Design the cap that shapes the spray on a paint gun. Datum: the back of the cap's rim, with distances forward.

It centres on the nozzle's 90° cone, 19.6 mm across at the datum and 17.2 mm at 1.2 mm. The nozzle's hexagon, 14.8 mm across its corners, ends at 6 mm; a taper leads to a 2.5 mm tip ending at 9.5 mm. Atomising air arrives inside the cone. Horn air arrives outside it, in a 1 mm gap behind the cap, from 10 to 15.5 mm radius.

A ring with a 27.4 mm opening, screwed on by an M33×1.5 thread, clamps the cap through a 0.8 mm washer of 27.2 mm bore. Slackened, it must let the cap turn by hand.

The spray must be flattened by opposed jets. Total outlet area: about 5.3 mm², at up to 6 bar. Paint and thinner reach it. We need 50,000 a year.

Two horns on a round cap make a shape to cast, not to cut from bar. It is die-cast in A380 with draft along the axis, then nickel-plated. The conical seat and the 3.2 mm centre hole are cut in one chucking, because the gap round the tip is only 0.35 mm and must be even. The face lies at 9 mm, so the tip stands 0.5 mm proud and the air draws paint.

A 31 mm flange, 2 mm thick, takes the clamp. Two 2 mm drillings at 11.3 mm radius, outside the seat, feed the horns. Each ends in a 1 mm jet aimed 33° forward; the jets meet 14 mm ahead of the face. At that angle each jet's axis passes 8.2 mm from the opposite horn, so a 16 mm drill holder gets in. Two 0.6 mm holes beside the centre complete the outlets: 3.1 + 1.6 + 0.6 = 5.3 mm².

The model, in FreeCAD:

```python
"""Air cap."""

import FreeCAD as App
import Part
from FreeCAD import Vector
from math import radians, tan

DRILL_CONE = 0.3  # height of a 118 degree point, in diameters
NOZZLE_THREAD = (20, 1)
CAP_FLANGE_D = 31
CAP_FLANGE_T = 2
CAP_HOLE = 3.2
CAP_D, CAP_RIM, CAP_FACE, HORN_L, HORN_W, HORN_KNEE, HORN_SLOPE = 27, 5, 9, 20, 5, 15, 24
FEED_D, FEED_R, FEED_L, FACE_HOLES = 2, 11.3, 17, (2, 0.6, 3.6)
JET_D, JET_R, JET_AT, JET_L, JET_ANGLE = 1, 9.2, 17, 2.3, 33  # so steep that the drill's 16 mm nut passes the other horn

X, Z = Vector(1, 0, 0), Vector(0, 0, 1)


def turned(outside, inside=()):
    """A body of revolution about z, from (diameter, z) with z rising."""
    inside = inside or [(0, outside[0][1]), (0, outside[-1][1])]
    points = list(dict.fromkeys((d / 2, z) for d, z in [*outside, *reversed(inside)]))
    outline = Part.makePolygon([Vector(r, 0, z) for r, z in [*points, points[0]]])
    return Part.Face(outline).revolve(Vector(0, 0, 0), Z, 360)


def bore(place, *steps):
    """The room of a stepped hole that goes in against place's z, from (diameter, depth)."""
    room = turned([(d, -depth) for d, depth in reversed(steps)])
    room.Placement = place
    return room


def drilled(d, depth, start=-1):
    return [(d, start), (d, depth), (0, depth + DRILL_CONE * d)]


COLLAR_D = NOZZLE_THREAD[0]
CAP_MOUTH = COLLAR_D - 0.4
CAP_SEAT = [(CAP_MOUTH, 0), (CAP_MOUTH - 2.8, 1.4)]
CAP_ROOM = [(CAP_MOUTH - 3.2, 6.3), (9, CAP_FACE - 1.7), (CAP_HOLE, CAP_FACE - 1.2)]


def horn_flanks():
    """The room between the flanks of the horns, which run out into the rim in a tangent arc."""
    top = Vector(HORN_W / 2, -CAP_D, HORN_L)
    knee = Vector(HORN_W / 2 + 0.5, -CAP_D, 12.5)
    foot = Vector(10, -CAP_D, CAP_RIM - 0.1)
    base = Vector(10, -CAP_D, 0)

    along = knee - top
    across = Vector(-along.z, 0, along.x).normalize()
    chord = foot - knee
    radius = chord.dot(chord) / (2 * across.dot(chord))
    centre = knee + across * radius
    middle = centre + (knee + foot - centre * 2).normalize() * radius

    right = [top, knee, middle, foot, base]
    top_l, knee_l, middle_l, foot_l, base_l = [Vector(-p.x, p.y, p.z) for p in right]
    outline = Part.Wire([
        Part.makeLine(top, knee),
        Part.Arc(knee, middle, foot).toShape(),
        Part.makeLine(foot, base),
        Part.makeLine(base, base_l),
        Part.makeLine(base_l, foot_l),
        Part.Arc(foot_l, middle_l, knee_l).toShape(),
        Part.makeLine(knee_l, top_l),
        Part.makeLine(top_l, top),
    ])
    return Part.Face(outline).extrude(Vector(0, 2 * CAP_D, 0))


def cap_form():
    jet_face = [(2 * (JET_R + (z - JET_AT) * tan(radians(HORN_SLOPE))), z) for z in (HORN_KNEE, HORN_L)]
    horns = turned(
        [(CAP_D, CAP_FLANGE_T), (CAP_D - 0.8, HORN_L - 0.5), (CAP_D - 1.8, HORN_L)], [(12, CAP_FLANGE_T), *jet_face]
    ).common(horn_flanks())
    cap = turned([(CAP_FLANGE_D, 0), (CAP_FLANGE_D - 0.1, CAP_FLANGE_T), (CAP_D, CAP_FLANGE_T), (CAP_D - 0.15, CAP_RIM), (17, CAP_FACE - 0.6), (12, CAP_FACE)])
    return cap.fuse(horns).removeSplitter()


JETS = [
    App.Placement(Vector(0, 0, 0), App.Rotation(Z, turn))
    * App.Placement(Vector(0, JET_R, JET_AT), App.Rotation(X, 90 - JET_ANGLE))
    for turn in (0, 180)
]

count, d, radius = FACE_HOLES
cap = cap_form().cut(turned([*CAP_SEAT, *CAP_ROOM, (CAP_HOLE, CAP_FACE)]))
for i in range(count):
    hole = Part.makeCylinder(d / 2, CAP_FACE, Vector(radius, 0, 0))
    cap = cap.cut(hole.rotated(Vector(0, 0, 0), Z, 90 + i * 360 / count))
for side, jet in zip((1, -1), JETS):
    feed = App.Placement(Vector(0, side * FEED_R, 0), App.Rotation(X, 180))
    cap = cap.cut(bore(feed, *drilled(FEED_D, FEED_L)))
    cap = cap.cut(bore(jet, *drilled(JET_D, JET_L)))

result = cap.removeSplitter()
Part.show(result)
```
